We need a piece that closes the underside of a quadcopter's front arm and also serves as its landing leg. The floor is 22 mm below the arm. Datum: arm pivot and arm underside; x toward the rotor at x 49, z up, mm.

The arm is an inverted trough, 5.2 wide inside, with a pod of 6.3 inner radius round the rotor axis. Its underside steps up from z 0 at x 8.2 to z 1.5 at x 6.3. Inward of x 9.2 only a 4.4 wide channel is open, and a 4.2 post stands at the pivot. Screw bosses come down to z 1.2 at (12, 0), (29.7, 0) and (50.6, ±4.3).

A lamp board at x 38.8 has to be held up at z 2.3, while three 0.7 wires pass below it. A guard slips on from below; its hole for the leg runs from x 47 to 55.1 and is 5 wide.

The 92 g aircraft may drop 1 m onto one leg, which is 0.9 J. Make 60,000 a year, in a tool that opens vertically.

Lid and leg in one ABS moulding save a joint exactly where the landing load arrives. The lid is 1.2 mm thick, follows the arm's step and has 0.1 mm of play a side. Its tongue is narrowed for the channel and ends short of the pivot post.

The leg is 7.7 x 4.6 mm at the top, which leaves 0.2 mm all round in the guard's hole. It tapers to 3.8 x 3.2 mm at the floor, so it leaves the tool easily and is widest where it bends most. It is hollow with 1 mm walls for the first 14 mm. There the core is only 1.7 mm wide, so the rest is solid.

Two of the four countersunk screws stand beside the leg, 8.6 mm apart, and resist its sideways tipping. Two small posts hold up the lamp board, with room for the three wires between them. Whether the leg survives the full 0.9 J has to be tested.

CAD program (CadQuery, mm):

```python
"""Front arm cover."""

import math
import cadquery as cq

ARM_LENGTH = 49
ARM_Z = 22  # height of a front arm's underside above the floor
WALL, PLAY = 1, 0.1  # play is a side
CLEAR = 1.5
HEAD = 2.6
LAMP_BOARD_Z = 2.3
ARM_HALF, POD_R = 3.7, 7.4
ROOT_LOW = 1.5
ARM_WALL = 1.1
COVER_T = 1.2
RAMP = (6.3, 8.2)  # where the underside steps up to the root
ARM_LAMP_X = 38.8
ROOT_BORE, NECK_X = 4.4, 9.2  # the arm's root turns on the pivot post; its walls are thick as far as the neck
POD_SCREW = (50.6, 4.3)  # one on each side of the foot
COVER_SCREWS = [(12, 0), (29.7, 0), POD_SCREW, (POD_SCREW[0], -POD_SCREW[1])]
FOOT_TOP, FOOT_TIP = (-1.8, 5.9, 4.6), (-1.1, 2.7, 3.2)  # from, to (along the arm, from the rotor axis) and width


def arm_plan(wall, z0, z1):
    half = ARM_HALF - wall
    plan = cq.Workplane("XY", origin=(0, 0, z0))
    return (
        plan.center(ARM_LENGTH / 2, 0)
        .slot2D(ARM_LENGTH + 2 * half, 2 * half)
        .extrude(z1 - z0)
        .union(plan.center(ARM_LENGTH, 0).circle(POD_R - wall).extrude(z1 - z0))
        .edges("|Z")
        .edges(cq.selectors.BoxSelector((ARM_LENGTH - POD_R, -POD_R, z0), (ARM_LENGTH, POD_R, z1)))
        .fillet(2 + wall)
    )


def arm_underside(up=0.0):
    return [(-8, ROOT_LOW + up), (RAMP[0] + 0.4 * up, ROOT_LOW + up), (RAMP[1] + 0.4 * up, up), (62, up)]


def foot_section(z, wall=0.0):
    """The foot's outline at a height: a rectangle with its corners cut off, moved inward by the wall."""
    x0, x1, wide = [a + (b - a) * -z / ARM_Z for a, b in zip(FOOT_TOP, FOOT_TIP)]
    x0, x1, y = ARM_LENGTH + x0 + wall, ARM_LENGTH + x1 - wall, wide / 2 - wall
    c = 0.7 - (2 - math.sqrt(2)) * wall
    points = [(x0, c - y), (x0 + c, -y), (x1 - c, -y), (x1, c - y), (x1, y - c), (x1 - c, y), (x0 + c, y), (x0, y - c)]
    return cq.Wire.makePolygon([cq.Vector(px, py, z) for px, py in points], close=True)


def foot_loft(z0, z1, wall=0.0):
    return cq.Workplane(obj=cq.Solid.makeLoft([foot_section(z0, wall), foot_section(z1, wall)], True))


cover = arm_plan(ARM_WALL + PLAY, -1, 4).intersect(
    cq.Workplane("XZ").polyline(arm_underside() + arm_underside(COVER_T)[::-1]).close().extrude(10, both=True)
)

# its tongue ends against the post
cover = cover.cut(cq.Workplane("XY").box(6.7, 10, 5, centered=False).translate((-5, -5, -1)))
tongue_side = ROOT_BORE / 2 - PLAY
for y in (tongue_side, -5):
    cover = cover.cut(
        cq.Workplane("XY").box(NECK_X + 2 * PLAY, 5 - tongue_side, 5, centered=False).translate((0, y, -1))
    )

cover = cover.union(foot_loft(0, -ARM_Z))
cover = cover.cut(foot_loft(COVER_T + 0.1, max(WALL - ARM_Z, -14), WALL))

# these hold the lamp board up, and the motor's wires pass between them
post_height = LAMP_BOARD_Z - (COVER_T - 0.2)
post = cq.Solid.makeCone(0.6 + post_height * math.tan(math.radians(0.6)), 0.6, post_height)
for y in (1.8, -1.8):
    cover = cover.union(cq.Workplane(obj=post.translate(cq.Vector(ARM_LAMP_X, y, COVER_T - 0.2))))

cover = cover.cut(cq.Workplane("XY").circle(ROOT_BORE / 2).extrude(4))

# The hole for a countersunk screw that goes in from below.
countersunk = (
    cq.Workplane("XZ")
    .polyline([
        (0, -0.2),
        (HEAD / 2, -0.2),
        (HEAD / 2, 0.1),
        (CLEAR / 2, 0.1 + (HEAD - CLEAR) / 2),
        (CLEAR / 2, 2),
        (0, 2),
    ])
    .close()
    .revolve(360, (0, 0, 0), (0, 1, 0))
)
for x, y in COVER_SCREWS:
    cover = cover.cut(countersunk.translate((x, y, 0)))

result = cover
```
